- What it does: forms half the nose of a wedge robot that runs either way up. Two of them, one above and one below, meet in the edge that slides under opponents.
- Frame: 304.8 mm wide. Its two outer faces slope 11.25° each to the middle plane and would meet 195.3 mm down the slope.
- Supports: a side rail 25.4 mm wide along each edge, to 190 mm down the slope, and a crosspiece whose front edge is at 104.5 mm.
- Behind it: a removable cover 1.52 mm thick ends at 101 mm.
- The joined edge must pass under a machine with 1 mm of ground clearance.
- Loads: 1,300 N rearward on the edge, half of a ram, perhaps on only 20 mm of it. A 54 N opponent may stand on the face.
- It scrapes along a steel floor.
- Two a year.

An edge that scrapes and rams wants steel, and the frame it joins is welded. The plate is S355 sheet, 1.52 mm, laser-cut to 304.8 x 99 mm and welded on. It is as thick as the cover, so the two faces run level across a 0.9 mm gap.

The plate starts at 101.9 mm, where the crosspiece lies under its first 2.6 mm, and ends at 200.9 mm. That is 5.6 mm past the point where the frame's faces meet, so the two plates would overlap there. The underside is ground at 11.25° over that length. The plates then lie face to face on the middle plane.

A 0.4 mm land is left on each, which makes a joined edge of 0.8 mm. With 1,300 N on 20 mm of one land the stress is about 160 MPa. A sharper edge would pass lower but carry less.

CAD program (build123d, mm):

```python
"""Nose plate. Bevelled underneath, so that the two plates meet face to face in one thin leading edge.

y = 0 is its rear edge, 101.9 mm down the slope, and z = 0 is its underside, on the frame's outer face.
"""

import math
from build123d import *

WIDTH = 304.8
HEIGHT = 76.2  # over the tubes
SLOPE = 11.25  # of each wedge face
SHEET = 1.52
NOSE_LENGTH = 99
NOSE_GAP = 0.9  # between the nose plate and the cover
SIN, COS, TAN = (f(math.radians(SLOPE)) for f in (math.sin, math.cos, math.tan))
APEX = HEIGHT / 2 / SIN  # along the slope, to where the rails' outer faces meet
COVER_SLOPE_LENGTH = 101
NOSE_START = COVER_SLOPE_LENGTH + NOSE_GAP
NOSE_BEVEL = NOSE_START + NOSE_LENGTH - APEX
NOSE_LAND = SHEET - NOSE_BEVEL * TAN

with BuildPart() as plate:
    with BuildSketch(Plane.YZ):
        Polygon((0, 0), (NOSE_LENGTH - NOSE_BEVEL, 0), (NOSE_LENGTH, SHEET - NOSE_LAND), (NOSE_LENGTH, SHEET), (0, SHEET), align=None)
    extrude(amount=WIDTH / 2, both=True)

result = plate.part
```
